On the battery lid of a small robot arm kit, the wiring board lies in a sunken tray that pupils must be able to cover and open with a screwdriver, while its plugs stay within reach. Measured from the rear face of the lid's wire hood, along the centreline and up from the lid's top, the tray's opening is 87.6 mm long and 37.8 mm wide in a 1.8 mm skin, and the hood is 41 mm wide and 11.5 mm high with a 5.4 mm screw boss at x = -3.5, its top at 10.6 mm, in a recess 8.4 mm wide that is open to the rear and has its floor at 9.9 mm. Five two-pin headers, 2.5 x 5.1 mm, stand at x = 44 to 60 in steps of 4 and take plugs from above, a cable socket 22.4 mm wide and 7.2 mm high has its mouth at x = 88.7, and loops of wire lie in between; 60,000 a year, for indoor use.

One screw is enough if the other end hooks in. Two hooks at the rear catch 0.6 mm under the lid's skin as the cover swings down, and a tongue at the front lies over the hood's boss, which locates it in a shallow recess. I mould it in ABS with 1.6 mm walls, which lets the hooks be part of it.

The cover carries on the hood's section, 41 mm wide and 11.5 mm high, and is open toward it, so the wires pass straight in. A single window of 19.4 x 5.9 mm frames all five headers. Raised ticks beside it mark each header's place.

The rear wall has a notch 23 mm wide for the cable socket. The wall ends at x = 87.5, so the socket's mouth stands 1.2 mm out and the plug can be held by its body. The notch is open at the rim, so it needs no slide. Two round towers, a raised rim and three ribs on each side complete the outside.

The model, in CadQuery:

```python
"""Board cover. The hood's rear face is at x = 66 and the lid's top at z = 44.5."""

import math
import cadquery as cq

DRAFT = 0.6
WALL, THIN = 1.8, 1.6
CLEAR = 2.9
PLAY = 0.2
LID_TOP = 44.5
HOOD_END, COVER_HALF, COVER_TOP, COVER_BACK, COVER_SCREW, COVER_FLANGE = 66, 20.5, 56, 153.5, (62.5, 0), 0.9
TOWERS, TOWER_D, TOWER_TOP, COVER_RIB_XS = [(134, -13.5), (134, 13.5)], 17, 62, (97, 103.5, 110)
COVER_BEVEL, COVER_RIM, TICK_Y, TICK_W, TICK_H = 1.5, 1.5, (4.5, 8.5), 0.9, 0.7
CABLE_NOTCH = (23, 8.4)  # its width, and its height over the board's underside
BOARD_Z = 44
PIN_PITCH = 2.54
HEADERS = [(110 + 4 * k, 0) for k in range(5)]  # M1, M2, M3, M4, lamp
SIDES = (-1, 1)

start, ceiling, barb = HOOD_END + 0.1, COVER_TOP - THIN, LID_TOP - WALL - PLAY


def at(z, x=0, y=0):
    """A horizontal workplane at height z."""
    return cq.Workplane("XY", origin=(x, y, z))


def block(x0, x1, half_width, z0, z1):
    """A box from x0 to x1 and z0 to z1, centred on y = 0."""
    return at(z0, x0).box(x1 - x0, 2 * half_width, z1 - z0, centered=(False, True, False))


def plan(inset):
    length = COVER_BACK - inset
    return (
        cq.Sketch()
        .push([(length / 2, 0)])
        .rect(length, 2 * (COVER_HALF - inset))
        .reset()
        .vertices()
        .fillet(5 - inset)
    )


cover = (
    at(LID_TOP)
    .placeSketch(plan(0))
    .extrude(COVER_TOP - LID_TOP, taper=1)
    .faces(">Z")
    .edges()
    .chamfer(COVER_BEVEL)
)

# Rim around the rear of the top
rim = (
    at(COVER_TOP)
    .placeSketch(plan(COVER_BEVEL + 0.4))
    .extrude(COVER_RIM)
    .cut(at(COVER_TOP).placeSketch(plan(COVER_BEVEL + 0.4 + COVER_RIM)).extrude(COVER_RIM))
    .intersect(block(TOWERS[0][0], COVER_BACK, COVER_HALF, COVER_TOP, COVER_TOP + COVER_RIM))
)
cover = cover.union(rim)

# Towers, with a lead-in at the tip
lead = 0.6
tip_r = TOWER_D / 2 - (TOWER_TOP - LID_TOP) * math.tan(math.radians(DRAFT))
tower = (
    cq.Workplane("XZ")
    .polyline([
        (0, LID_TOP),
        (TOWER_D / 2, LID_TOP),
        (tip_r, TOWER_TOP - lead),
        (tip_r - lead, TOWER_TOP),
        (0, TOWER_TOP),
    ])
    .close()
    .revolve(360, (0, 0, 0), (0, 1, 0))
)
for x, y in TOWERS:
    cover = cover.union(tower.translate((x, y, 0)))

# Grip ribs on both sides
rib = (
    at(LID_TOP)
    .placeSketch(cq.Sketch().rect(3.2, 7.3).vertices().fillet(1.4))
    .extrude(COVER_TOP + 2.5 - LID_TOP, taper=DRAFT)
)
for side in SIDES:
    for x in COVER_RIB_XS:
        cover = cover.union(rib.translate((x, side * (COVER_HALF - 0.85), 0)))

# Ticks beside the headers
ticks = (
    at(COVER_TOP)
    .pushPoints([(x, side * sum(TICK_Y) / 2) for side in SIDES for x, _ in HEADERS])
    .rect(TICK_W, TICK_Y[1] - TICK_Y[0])
    .extrude(TICK_H)
    .edges("|Z")
    .fillet(0.4)
)
cover = cover.union(ticks)

# Hollow inside, and open towards the hood
cover = (
    cover
    .cut(at(LID_TOP).placeSketch(plan(THIN)).extrude(ceiling - LID_TOP, taper=1))
    .cut(
        at(LID_TOP)
        .pushPoints(TOWERS)
        .circle(TOWER_D / 2 - THIN)
        .extrude(TOWER_TOP - WALL - LID_TOP, taper=DRAFT)
    )
    .cut(block(-1, start, 2 * COVER_HALF, LID_TOP, COVER_TOP))
)

# Marks on the towers
mark = (
    at(TOWER_TOP - 0.5)
    .circle(9.5 / 2)
    .circle(7.5 / 2)
    .extrude(0.5)
    .union(at(TOWER_TOP - 0.5).rect(8, 1.2).extrude(0.5))
)
for x, y in TOWERS:
    turned = mark.rotate((0, 0, 0), (0, 0, 1), 45 * math.copysign(1, y))
    cover = cover.cut(turned.translate((x, y, 0)))

# Screw tab
cover = (
    cover
    .union(
        at(ceiling, *COVER_SCREW)
        .circle(4)
        .extrude(THIN)
        .union(block(COVER_SCREW[0], start + 1, 4, ceiling, COVER_TOP))
    )
    .cut(at(ceiling, *COVER_SCREW).circle(5.7 / 2).extrude(THIN - COVER_FLANGE))
    .cut(at(ceiling, *COVER_SCREW).circle(CLEAR / 2).extrude(THIN))
)

# Openings for the plugs and the flat cable's socket
notch_top = BOARD_Z + CABLE_NOTCH[1]
half = CABLE_NOTCH[0] / 2
wide = half + (notch_top - LID_TOP) * math.tan(math.radians(2))
cable_notch = (
    cq.Workplane("YZ", origin=(COVER_BACK - 3, 0, 0))
    .polyline([(-wide, LID_TOP), (wide, LID_TOP), (half, notch_top), (-half, notch_top)])
    .close()
    .extrude(4)
)
cover = (
    cover
    .cut(block(HEADERS[0][0] - 1.7, HEADERS[-1][0] + 1.7, PIN_PITCH + 0.4, ceiling, COVER_TOP))
    .cut(cable_notch)
)

# Two hooks swing in under the lid's top
hook = (
    cq.Workplane("XZ", origin=(0, 14.6, 0))
    .polyline([
        (COVER_BACK - 1.2, LID_TOP),
        (COVER_BACK, LID_TOP),
        (COVER_BACK, barb),
        (COVER_BACK + 0.7, barb),
        (COVER_BACK + 0.7, barb - 0.5),
        (COVER_BACK - 0.4, barb - 2.2),
        (COVER_BACK - 1.1, barb - 2.2),
    ])
    .close()
    .extrude(2.6)
)
cover = cover.union(hook).union(hook.mirror("XZ"))

result = cover
```
